At a robot's left shoulder a wedge-shaped gap opens between a joint's barrel and the arm below it, and it must be filled against fingers and dust. Take the joint's axis and its output plane as datum. The barrel is 94 mm across and turns against the arm. The arm's bracket has a plate on the output plane, 60 mm wide at its lower end, and an 80 mm round foot whose top is 60 mm below the axis, centred 44 mm behind the plane; a 2 mm radius joins the two. The plate's inner face is 2 mm behind the plane. It has 3.4 mm holes 13 mm to each side, 54 mm below the axis, and midway between them a 10 mm wide window, 42.5 to 57.5 mm below the axis, for three 2.4 mm wires. The link before, 80 mm thick, folds to within 75 degrees of the arm, on the right as one looks at the plate's outer face with the arm hanging down. The yearly need is 100.

The gap is bounded by a cylinder, a round foot and a passing link, so the filler's shape comes from cutting these out of the foot's outline. Sintered PA12 makes that in one piece without a mould, painted white.

The collar continues the foot's outline upward as a 2 mm wall, which thins to 1.5 mm at the corners by the plate. It is hollowed to 48.5 mm radius round the joint's axis, which leaves 1.5 mm to the barrel. On the side to which the joint folds it is cut off along a plane at 75 degrees, 2 mm clear of the link, and its thin tip is trimmed. The trimming cut is only 49.5 mm long. One of 94 mm, the barrel's width, runs on through the wall's top on the other flank and leaves up to 5 mm open to the barrel there, which lets dust in; the short one leaves about 2 mm, and 2.5 at most.

Two 7 mm posts with 2.2 mm pilot holes stand behind the plate's holes, so tapping screws through the plate hold the collar with no head on its outside. It is notched at the window for the wires and along the foot for the bracket's radius.

The model, in build123d:

```python
"""Shoulder collar A."""

import math
from dataclasses import dataclass
from functools import cache
from build123d import *

SNUG = 0.01
PRESS = 0.02
BOND = 0.05
PILOT_HOLE = 2.2  # for 2.9 tapping screws


@dataclass(frozen=True)
class Size:
    """One size of joint. Its output face is z = 0, and depths run back from there."""
    n: int  # size of the strain wave gear
    ratio: int
    gear: float  # diameter of its flange
    bolts: float  # circle of the screws that hold it
    bolt: tuple  # thread, length, count
    race: float  # outside of the crossed-roller bearing
    hub: float  # its inner ring, which pilots the next link
    out: float  # circle of the output screws
    out_bolt: tuple  # thread, count
    nose: float  # depth to the flange
    flange: float
    spline: float
    pilot: float
    stator: tuple  # outside, bore, length
    bearing: tuple  # name, bore, outside, width
    tube: tuple  # cable tube: outside, bore
    room: float  # bore behind the motor
    brake: tuple  # length, N m, thread and length of its screws
    board: tuple  # name, diameter, circle of its posts, bore
    torque: tuple  # rated and peak at the output, N m
    watts: int
    grams: tuple  # gear, motor, brake
    rear_bolts: float  # circle of the screws that hold end plate and brake
    tilt: int  # lasting tilting moment that the output bearing is bought for, N m
    coil: int  # watts of the brake's coil at 24 V
    shares: "Size" = None  # the size whose motor, shaft, brake, encoders and cable tube it takes

    core = property(lambda s: s.shares or s)
    seat = property(lambda s: s.nose + s.flange + s.spline)  # where the gear sits on the housing
    washer = property(lambda s: s.seat + 3.5)  # floor of the front bearing's seat
    front_bearing = property(lambda s: s.washer + WASHER_ROOM)
    motor = property(lambda s: s.front_bearing + s.bearing[3])
    wall = property(lambda s: s.motor - 0.5)  # rear face of the wall round that seat
    motor_end = property(lambda s: s.motor + s.stator[2])
    shoulder = property(lambda s: s.motor_end + 2.5)  # where the end plate sits, and the rear bearing in it
    plate_end = property(lambda s: s.shoulder + s.bearing[3])
    brake_end = property(lambda s: s.plate_end + s.brake[0])
    board_face = property(lambda s: s.brake_end + POST)
    board_back = property(lambda s: s.board_face + BOARD_T)
    mesh = property(lambda s: round(s.n * 2.54))  # pitch diameter of the teeth
    drive_end = property(lambda s: s.bearing[1] - 1)  # shaft under wave generator and brake hub
    journal = property(lambda s: s.bearing[1] + SNUG)
    rotor_seat = property(lambda s: s.bearing[1] + 3)
    tube_head = property(lambda s: s.tube[0] + 1 + PRESS + SNUG)
    shaft_bore = property(lambda s: s.tube[0] + 0.5)
    bush_seat = property(lambda s: s.tube[0] + 1)
    lead_r = property(lambda s: min(s.stator[0] / 2 - 3, s.board[1] / 2 - 3))  # where the motor's leads leave
    stator_seat = property(lambda s: s.stator[0] + BOND)
    inner_abutment = property(lambda s: s.bearing[1] + 2.5)  # shoulders touch one ring of a bearing only
    outer_abutment = property(lambda s: s.bearing[2] - 3)
    disc = property(lambda s: s.bearing[2] + 10)  # of the brake


RECESS = 2
POST = 8
BOARD_T = 1.6
WASHER_ROOM = 1
SMALL_BOARD = ("Arm driver board", 62, 54, 9)
SIZE_20 = Size(20, 120, 84, 76, (4, 20, 6), 68, 57, 46, (5, 6), 16, 5, 9, 64, (69, 43, 15), ("6804", 20, 32, 7), (14, 11.5), 84, (11, 1, 3, 25), SMALL_BOARD, (64, 113), 250, (700, 240, 240), 76, 91, 8)


@dataclass(frozen=True)
class Tee:
    """A cast housing: a barrel round a joint, with a branch along +y that takes the link before it."""
    size: Size
    barrel: float
    rear: float  # depth of its rear face
    centre: float  # depth of the branch's axis
    branch: tuple  # diameter at the barrel's axis and at the shoulder
    neck: float  # length to the shoulder
    tip: float  # length to the spigot's end; the same as neck on a socket
    fit: float  # diameter of spigot or socket
    bore: float
    floor: float
    screw: tuple  # thread, length, count, distance from the barrel's axis
    port: tuple  # cable way: diameter, depth of its axis


SHOULDER_TEE = Tee(SIZE_20, 94, 90, 44, (80, 80), 73, 73, 72, 72, 50, (4, 10, 6, 58), (20, 69))


@dataclass(frozen=True)
class Yoke:
    """An angle piece on a joint's output: a plate, and a foot at -y that carries the next joint."""
    hub: float
    out: float
    out_bolt: tuple
    radius: float  # of the plate's round end
    top: float  # the plate's outer face
    waist: float  # its width at the foot
    centre: float  # depth of the next link's axis
    foot: float  # diameter
    near: float
    far: float
    root: float = 0  # radius between plate and foot
    groove: float = 0  # depth of the wires' groove in the foot, where the barrel passes close to it

    way = property(lambda k: max(k.out - 16, 12))  # the cable's hole in the plate


SHOULDER_YOKE = Yoke(SIZE_20.hub, SIZE_20.out, SIZE_20.out_bolt, 42, 12, 60, SHOULDER_TEE.centre, 80, 60, 72, 2)
LID_WALL = 2
LID_SCREW_X = 13
ARM_D = 80
DOWN = (Align.CENTER, Align.CENTER, Align.MAX)
Y = Vector(0, 1, 0)
Z = Vector(0, 0, 1)
SIDES = (-1, 1)


def frame(origin, z, y=None):
    """A place whose z axis, and y axis if given, point the ways named."""
    z = Vector(z)
    return Plane(origin, z_dir=z).location if y is None else Plane(origin, x_dir=Vector(y).cross(z), z_dir=z).location


def spots(points, z=0.0):
    return [Pos(x, y, z) for x, y in points]


def holes(places, *steps):
    """Cuts a stepped hole along -z of each place; steps are (diameter, depth) from the mouth inward."""
    rim = [(0, 0, -steps[0][1]), *((d / 2, 0, -depth) for d, depth in steps), (0, 0, -steps[-1][1])]
    tool = Solid.revolve(Face(Wire.make_polygon(rim)), 360, Axis.Z)
    with Locations(*places):
        add(tool, mode=Mode.SUBTRACT)


def drill(places, d, depth, above=0.0):
    holes(places, (d, -above), (d, depth))


def both_halves(points):
    return [*points, *((-x, y) for x, y in reversed(points))]


def at_foot(k, y):
    """A place on the next link's axis, looking along that link; its y points at the plate."""
    return frame((0, -y, -k.centre), -Y, Z)


def lid_screws(k, z):
    return spots([(side * LID_SCREW_X, 6 - k.near - 2 * (k.near > 90)) for side in SIDES], z)


def tangent_point(radius, x, y):
    """Where a line from (x, y) touches a circle about the origin, on the side of +x."""
    angle = math.atan2(y, x) + math.acos(radius / math.hypot(x, y))
    return radius * math.cos(angle), radius * math.sin(angle)


def drop_outline(radius, width, start, end, z):
    """A circle that runs out toward -y into a neck of that width."""
    touch = tangent_point(radius, width / 2, -start)
    neck = [(width / 2, -start)] if start != end else []
    with BuildSketch(Plane.XY.offset(z)) as sketch:
        with BuildLine():
            Polyline(*both_halves([touch, *neck, (width / 2, -end)]))
            ThreePointArc(touch, (0, radius), (-touch[0], touch[1]))
        make_face()
    return sketch.sketch


def foot_outline(k, y, inset=0.0, gap=0.0):
    """Round about the next link, and running out to the plate."""
    reach = k.centre - RECESS - gap - inset
    return at_foot(k, y) * Rot(0, 0, 180) * drop_outline(k.foot / 2 - inset, k.waist - inset, reach, reach, 0)


def collar_face(k, fold, hand, inset=0.0):
    """Where the link before passes when the joint is folded to `fold` degrees."""
    return Rot(0, 0, hand * fold) * Pos(-hand * (ARM_D / 2 + 2 + inset), 0, -k.centre)


def collar_body(k, fold, hand, inset):
    """From the foot up to that face."""
    with BuildPart() as body:
        extrude(foot_outline(k, k.near + bool(inset), inset), k.near - 12, dir=Y)
        with Locations(collar_face(k, fold, hand, inset)):
            Box(200, 400, 200, align=(Align.MIN if hand > 0 else Align.MAX, Align.CENTER, Align.CENTER), mode=Mode.SUBTRACT)
    return body.part


@cache
def make_collar(k, t, fold, hand):
    """Fills the gap between a barrel and the yoke's foot; hand is the side to which the joint folds."""
    clear = t.barrel / 2 + 1.5
    with BuildPart() as collar:
        add(collar_body(k, fold, hand, 0))
        add(collar_body(k, fold, hand, LID_WALL), mode=Mode.SUBTRACT)
        with Locations((0, 0, -k.centre)):
            Cylinder(clear, 2 * t.rear, mode=Mode.SUBTRACT)
        tip = math.sqrt(clear ** 2 - (ARM_D / 2 + 2) ** 2) + 0.5  # just past where the hollow meets that face; a longer cut opens the other flank to dust
        with Locations(collar_face(k, fold, hand)):
            Box(2 * LID_WALL + 0.4, 2 * tip, 2 * t.rear, mode=Mode.SUBTRACT)
        with Locations(*lid_screws(k, -RECESS)):
            Cylinder(3.5, 10, align=DOWN)
        drill(lid_screws(k, -RECESS), PILOT_HOLE, 10)
        with Locations((0, 7 - k.near, -RECESS)):
            Box(10, 14, 4 * LID_WALL, mode=Mode.SUBTRACT)
        with Locations((0, -k.near, -RECESS)):
            Box(k.foot, 2 * k.root + 0.4, 2 * k.root + 0.4, mode=Mode.SUBTRACT)
    return collar.part


SHOULDER_FOLD = 75
hand = 1

result = make_collar(SHOULDER_YOKE, SHOULDER_TEE, SHOULDER_FOLD, hand)
```
